Design the handle that works the latches of a hand-held pod-door opener. It swings a quarter turn with the shaft it sits on. Datum: shaft axis on the housing's back face, y backward, x along the handle.

- Shaft 11.99 mm, ending at y 39.5, with a 6 mm cross hole along x at y 16.
- A bearing block and a plunger behind the housing reach y 9.2; the handle sweeps over them.
- Hand load: 180 N square to the handle, at x 52, y 82, and a 50 N pull backward.
- It must come off for service.
- With the handle pointing down, the tool is set down on its end and the lower edge of the door it carries, at x 153, y -25. The door should lean back 20 to 40 degrees.
- Stay within x 105 and y 125.
- Gloved hands, isopropanol wiping, low mass. 200 a year.

Two loads meet at the root, prying and twist, and I give each its own feature. The part is milled from polypropylene, which is light and bears isopropanol.

A socket 12 mm across and 30 mm deep takes the prying, at about 6 MPa on its wall. At half that depth it would be about 27 MPa, close to yield. The twist of 180 x 0.052 = 9.4 N m goes through a 6 mm pin in the shaft's cross hole. In a plain 20 mm neck the pin would bear on only 4 mm each side, at 24 MPa. Lobes that widen the root to 36 mm bring the average down to about 6 MPa. The pin hole runs right through, so the pin can be pushed out.

The root starts at y 10, clear of the plunger by 0.8 mm. The handle is 20 x 27 mm with 5 mm edge radii, raked 40 degrees. It ends at x 86, y 112, and a door resting with it leans back by about 29 degrees.

The model, in FreeCAD:

```python
"""Turning grip."""

import FreeCAD as App
import Part
from FreeCAD import Vector
from math import radians, sin, tan

REAR_BORE = 12
PAD_T = 9
GRIP_T, GRIP_NECK, GRIP_EDGE_R, RAKE = 20, 20, 5, 40
HEEL_Y, HEEL_R, BUTT_X, TOE_X, END_R = 48, 20, 69, 89, 6
NOSE_X, NOSE_Y, NOSE_R, GROOVE_Y, GROOVE_R = 30, 46, 7, 49, 9
ROOT_Y, SOCKET_DEEP, LOBE_X, LOBE_Y, LOBE_BLEND_Y = PAD_T + 1, 30, 18, 20.5, 25.5
GRIP_PIN_D = 6
GRIP_PIN_Y = 16


def rounded_outline(root, corners):
    """A closed face from the sharp root points and the (x, y, radius) corners that follow them."""
    z = -GRIP_T / 2
    points = [Vector(x, y, z) for x, y in root] + [Vector(x, y, z) for x, y, _ in corners]
    edges = [Part.makeLine(points[0], points[1])]
    last = points[1]
    for i, (_, _, radius) in enumerate(corners, len(root)):
        corner = points[i]
        back = (points[i - 1] - corner).normalize()
        ahead = (points[(i + 1) % len(points)] - corner).normalize()
        half_angle = back.getAngle(ahead) / 2
        reach = radius / tan(half_angle)
        start, end = corner + back * reach, corner + ahead * reach
        middle = corner + (back + ahead).normalize() * (radius / sin(half_angle) - radius)
        edges.append(Part.makeLine(last, start))
        edges.append(Part.Arc(start, middle, end).toShape())
        last = end
    edges.append(Part.makeLine(last, points[0]))
    return Part.Face(Part.Wire(edges))


def grip_outline():
    """A straight neck, a groove for the forefinger and a raked handle whose end props the door."""
    half, slope = GRIP_NECK / 2, tan(radians(RAKE))
    root = [(-LOBE_X, ROOT_Y), (LOBE_X, ROOT_Y)]
    corners = [
        (LOBE_X, LOBE_Y, END_R),
        (half, LOBE_BLEND_Y, GROOVE_R),
        (half, GROOVE_Y, GROOVE_R),
        (NOSE_X, NOSE_Y, NOSE_R),
        (TOE_X, NOSE_Y + (TOE_X - NOSE_X) * slope, END_R),
        (BUTT_X, HEEL_Y + (BUTT_X + half) * slope, END_R),
        (-half, HEEL_Y, HEEL_R),
        (-half, LOBE_BLEND_Y, GROOVE_R),
        (-LOBE_X, LOBE_Y, END_R),
    ]
    return rounded_outline(root, corners)


def grip():
    part = grip_outline().extrude(Vector(0, 0, GRIP_T))
    rim = [
        e for e in part.Edges
        if abs(abs(e.CenterOfMass.z) - GRIP_T / 2) < 0.001 and e.CenterOfMass.y > ROOT_Y + 0.001
    ]
    return part.makeFillet(GRIP_EDGE_R, rim)


# Socket for the tail and hole for the pin
socket = Part.makeCylinder(REAR_BORE / 2, SOCKET_DEEP, Vector(0, ROOT_Y, 0), Vector(0, 1, 0))
pin_hole = Part.makeCylinder(GRIP_PIN_D / 2, 4 * LOBE_X, Vector(-2 * LOBE_X, GRIP_PIN_Y, 0), Vector(1, 0, 0))

result = grip().cut(socket).cut(pin_hole)
Part.show(result)
```
